We need the rear cover of a small servo. It encloses the board and the motor's end, takes the case screws, and gives a robot bracket a passive pivot opposite the output.

In mm from the output axis, z negative to the rear: seam at z -4.5, outline 45.22x24.72 from x -10.11, near corners cut 2.7. The rear face has a notch in its near edge at y 0, 2.5 wide and 2.2 deep, that reaches x -8.36. M2 screws enter at (-7,±9.3), 4.4 past the seam, and at (32.75,±10), 3.0 past it. Dowels of 2 mm project 2 at (-4.2,10.3) and (33.2,-6.9). The motor, 16 across at (25.5,0), ends at z -16.9. Two sockets, each 4.9x9.9, stand at (13.4,±5.45) and end at z -14.9; their plugs enter from behind. The board, 22.02 wide from x -8.76 to 21, is cut out round the motor, and its near corners are cut back to 2.35 from the centres of the case screws and dowel there. It has its rear face at z -9; its two screw heads, 3.2 across at (7.4,±8.4), end at z -10.3. An insulating film, 6 across and 0.2 thick, is bonded inside the cover at the output axis, with its face at z -10.8.

A 20 mm disc with a 6 mm bore turns on the pivot over a face at z -14.5, held by an M3 screw up to 6 long. The bracket sits at z -16, with M2 screws at (8.3,±10.25) and (32.75,±10.25). Nothing may pass z -18.1. Yearly need: 5,000.

The motor ends behind the bracket's face, so the cover has a local hump rather than more depth everywhere. The hump reaches z -17.9. Its floor is 0.8 mm thick and clears the motor by 0.2 mm. Its far corners are cut back to clear the bracket screws.

The piece is milled from 6061-T6 and black anodised. The inside comes first, with the case screws' threads and the dowel holes; then ledge, hump, pivot and window. Walls and most floors are 1 mm, the hump's walls 0.9 mm at their thinnest, and columns remain only where screws and dowels need them.

The pivot is solid with the cover, 5.95 mm across for the disc's 6 mm bore. Its M3 thread is 6 mm deep, so a boss continues inside to give it length. A longer screw stops at the thread's end.

One window of 5.8 x 22.2 mm serves both sockets. The ledge is left open 14 mm wide between window and disc. Case threads are 5.1 mm deep, beyond the 4.4 mm that the near screws enter.

The model, in CadQuery:

```python
"""Rear cover."""

from math import dist, radians, tan
import cadquery as cq


def both_sides(x, y):
    return [(x, y), (x, -y)]


LENGTH, WIDTH, DEPTH = 45.22, 24.72, 35
NEAR_END = -10.11
FAR_END = NEAR_END + LENGTH
NEAR_CHAMFER, CORNER_R = 2.7, 2
LOW_FACE, LEDGE, PANEL = 14.5, 16, 17.1  # distances from z 0: low face and ledge lie behind it, the case's front before it
REAR_SEAM = -4.5
EDGE, SEAM_EDGE = 0.2, 0.1
LEDGE_START = 5.65
DISC_CLEAR_R = 11.2
REAR_LEDGE_R = 0.8
EDGE_RUN_OUT = 1.7  # the low faces' chamfer ends this far before the ledges
NOTCH_WIDTH, NOTCH_DEPTH = 2.5, 2.2
NOTCH_X = NEAR_END + 0.5  # centre of the notch's round end
HUMP = PANEL - DEPTH  # over the motor
HUMP_START, HUMP_WIDTH, HUMP_R = 16.3, 18.4, 2.5
HUMP_TAPER = 5  # its far corners are cut back to clear the mounting screws
IDLER_D, IDLER_END = 5.95, -17.7  # for the idler disc's 6 mm bore
WINDOW_X, WINDOW, WINDOW_R = 13.4, (5.8, 22.2), 1.1  # for two Molex 5264 plugs
PLUG_WAY = 14  # the rear ledge is open this wide between disc and window
NEAR_SCREWS, FAR_SCREWS = both_sides(-7, 9.3), both_sides(32.75, 10)
CASE_SCREWS = NEAR_SCREWS + FAR_SCREWS
COUNTERBORE_D = 4
MOUNT_Y = 10.25
NEAR_MOUNTS = both_sides(8.3, MOUNT_Y)
REAR_MOUNTS = NEAR_MOUNTS + both_sides(32.75, MOUNT_Y)
MOUNT_THREAD = (2, 0.4, 3, 3.7)  # diameter, pitch, tapped and drilled depths
CASE_THREAD = (2, 0.4, 5.1, 5.8)
HORN_THREAD_D, HORN_PITCH, HORN_TAPPED = 3, 0.5, 6  # in the pivot and its inner boss, for screws up to M3 x 6
HORN_CORE_D = HORN_THREAD_D - HORN_PITCH  # drilled through; a longer screw stops at the thread's end
MOUTH = 0.1  # countersink at tapped holes
NEAR_DOWEL, FAR_DOWEL = (-4.2, 10.3), (33.2, -6.9)
DOWELS = [NEAR_DOWEL, FAR_DOWEL]
DOWEL_D = 2
DOWEL_SLIP_D, DOWEL_SLIP_DEPTH = 2.02, 2.3  # in the covers
REAM_ROOM, REAM_STOCK = 0.6, 0.15  # a hole goes this far past the reamer's end, and is this much under its size
REAM_PILOT_D = DOWEL_D - REAM_STOCK
OUTPUT_AT, MOTOR_AT = (0, 0), (25.5, 0)
LEAD_IN = 0.3
HORN_MOUTH_D = 3.4
WALL = 1
FILLET = 1.6
COLUMN_R = 2
MOUNT_BOSS_END = 11
MOTOR_ROOM_D, MOTOR_ROOM_FLOOR = 16.6, -17.1
IDLER_BOSS_D = 6  # inside the rear cover, round the idler's thread


def band(x0, x1, z0, z1, width=2 * WIDTH):
    """All between two places along the case, from z0 up to z1."""
    return cq.Workplane("XY", origin=((x0 + x1) / 2, 0, z0)).rect(x1 - x0, width).extrude(z1 - z0)


def disc(place, radius, z0, z1):
    return cq.Workplane("XY", origin=(*place, z0)).circle(radius).extrude(z1 - z0)


def wall_boss(place, radius, z0, z1):
    """A boss that stands against the nearer side wall."""
    x, y = place
    return (
        cq.Workplane("XY", origin=(x, 1.5 * y, z0))
        .slot2D(abs(y) + 2 * radius, 2 * radius, 90)
        .extrude(z1 - z0)
    )


def case_outline(z0, z1):
    return (
        band(NEAR_END, FAR_END, z0, z1, WIDTH)
        .edges("|Z and <X").chamfer(NEAR_CHAMFER)
        .edges("|Z").fillet(CORNER_R)
    )


def rear_ledge():
    z0, z1 = -LEDGE, -LOW_FACE
    return (
        case_outline(z0, z1)
        .cut(band(2 * NEAR_END, LEDGE_START, z0, z1))
        .cut(disc(OUTPUT_AT, DISC_CLEAR_R, z0, z1))
        .cut(band(0, WINDOW_X, z0, z1, PLUG_WAY))
        .edges("|Z").filter(lambda e: e.Center().x < DISC_CLEAR_R).fillet(REAR_LEDGE_R)
        .edges("|Z").filter(lambda e: abs(e.Center().x - WINDOW_X) < 0.01).fillet(FILLET)
        .faces("<Z").edges().chamfer(EDGE)
    )


def rear_hump():
    return (
        band(HUMP_START, FAR_END, HUMP, EDGE - LEDGE, HUMP_WIDTH)
        .edges("|Z and >X").chamfer(HUMP_TAPER)
        .edges("|Z").fillet(HUMP_R)
        .faces("<Z").edges().chamfer(EDGE)
    )


def room(floor):
    """The inside of the case: its walls, with a column in each corner for the screws and dowels."""
    inside = band(NEAR_END + WALL, FAR_END - WALL, floor, REAR_SEAM, WIDTH - 2 * WALL)
    for screw in CASE_SCREWS:
        end, side = 2 * (FAR_END if screw[0] > 0 else NEAR_END), 2 * screw[1]
        held = sorted([screw] + [p for p in DOWELS if dist(p, screw) < 2 * COUNTERBORE_D], key=lambda p: abs(p[1]))
        corners = [(end, held[0][1]), *held, (held[-1][0], side), (end, side)]
        column = (
            cq.Workplane("XY", origin=(0, 0, floor))
            .polyline(corners).close()
            .offset2D(COLUMN_R)
            .extrude(REAR_SEAM - floor)
        )
        inside = inside.cut(column)
    return inside


def pocket(outline, floor):
    """An outline with the corners that a cutter gives, from its floor to the seam."""
    return (
        outline.faces("<Z").wires().toPending()
        .offset2D(-FILLET)
        .offset2D(FILLET)
        .extrude(REAR_SEAM - floor, combine=False)
    )


def rear_pockets():
    """The rear cover's inside from the seam backward."""
    upper = pocket(room(-MOUNT_BOSS_END), -MOUNT_BOSS_END)

    floor = WALL - LOW_FACE
    low = room(floor).cut(disc((NOTCH_X, 0), NOTCH_WIDTH / 2 + WALL, floor, REAR_SEAM))
    for place in NEAR_MOUNTS:
        low = low.cut(wall_boss(place, COLUMN_R, floor, REAR_SEAM))
    low = pocket(low, floor).cut(disc(OUTPUT_AT, IDLER_BOSS_D / 2, floor, REAR_SEAM))

    floor = WALL - LEDGE
    under_ledge = pocket(room(floor).cut(band(2 * NEAR_END, WINDOW_X + 2 * WALL, floor, REAR_SEAM)), floor)
    return [upper, low, under_ledge]


def turned(points):
    """A round body about Z, from (diameter, z) points."""
    return (
        cq.Workplane("XZ")
        .polyline([(d / 2, z) for d, z in points]).close()
        .revolve(360, (0, 0), (0, 1))
    )


def drill_point(d):
    return d / 2 / tan(radians(59))


def tapped(thread, mouth=MOUTH):
    d, pitch, depth, drilled = thread
    core = d - pitch
    return turned([(0, 0), (d + 2 * mouth, 0), (d, -mouth), (d, -depth), (core, -depth), (core, -drilled), (0, -drilled - drill_point(core))])


def reamed(d, depth, pilot=REAM_PILOT_D, mouth=EDGE):
    drilled = depth + REAM_ROOM
    return turned([(0, 0), (d + 2 * mouth, 0), (d, -mouth), (d, -depth), (pilot, -depth), (pilot, -drilled), (0, -drilled - drill_point(pilot))])


def seat(d, depth, mouth=EDGE):
    return turned([(0, 0), (d + 2 * mouth, 0), (d, -mouth), (d, -depth), (0, -depth)])


def horn_thread():
    return seat(HORN_THREAD_D, HORN_TAPPED, (HORN_MOUTH_D - HORN_THREAD_D) / 2)


def from_front(z, tool, *places):
    return [tool.translate((x, y, z)) for x, y in places]


def from_rear(z, tool, *places):
    return from_front(z, tool.rotate((0, 0, 0), (1, 0, 0), 180), *places)


# outside
cover = (
    case_outline(-LOW_FACE, REAR_SEAM)
    .faces(">Z").edges().chamfer(SEAM_EDGE)
    .faces("<Z").edges().chamfer(EDGE)
)
full_edge = case_outline(-LOW_FACE, EDGE - LOW_FACE).intersect(
    band(LEDGE_START - EDGE_RUN_OUT, FAR_END, -LOW_FACE, EDGE - LOW_FACE)
)
idler = disc(OUTPUT_AT, IDLER_D / 2, IDLER_END, -LOW_FACE).faces("<Z").edges().chamfer(LEAD_IN)
cover = cover.union(full_edge).union(rear_ledge()).union(rear_hump()).union(idler)

# inside
for hollow in rear_pockets():
    cover = cover.cut(hollow)
cover = cover.cut(disc(MOTOR_AT, MOTOR_ROOM_D / 2, MOTOR_ROOM_FLOOR, WALL - LEDGE))

# socket window and edge notch
window = (
    cq.Workplane("XY", origin=(WINDOW_X, 0, -LEDGE))
    .rect(*WINDOW)
    .extrude(LEDGE - LOW_FACE + WALL)
    .edges("|Z").fillet(WINDOW_R)
)
notch_end = NEAR_END - NOTCH_WIDTH
notch = (
    cq.Workplane("XY", origin=((NOTCH_X + notch_end) / 2, 0, -LOW_FACE))
    .slot2D(NOTCH_X - notch_end + NOTCH_WIDTH, NOTCH_WIDTH)
    .extrude(NOTCH_DEPTH)
)
cover = cover.cut(window).cut(notch)

# holes
holes = [
    *from_rear(IDLER_END, horn_thread(), OUTPUT_AT),
    disc(OUTPUT_AT, HORN_CORE_D / 2, IDLER_END, REAR_SEAM),
    *from_rear(-LEDGE, tapped(MOUNT_THREAD), *REAR_MOUNTS),
    *from_front(REAR_SEAM, tapped(CASE_THREAD), *CASE_SCREWS),
    *from_front(REAR_SEAM, reamed(DOWEL_SLIP_D, DOWEL_SLIP_DEPTH), *DOWELS),
]
for hole in holes:
    cover = cover.cut(hole)

result = cover
```
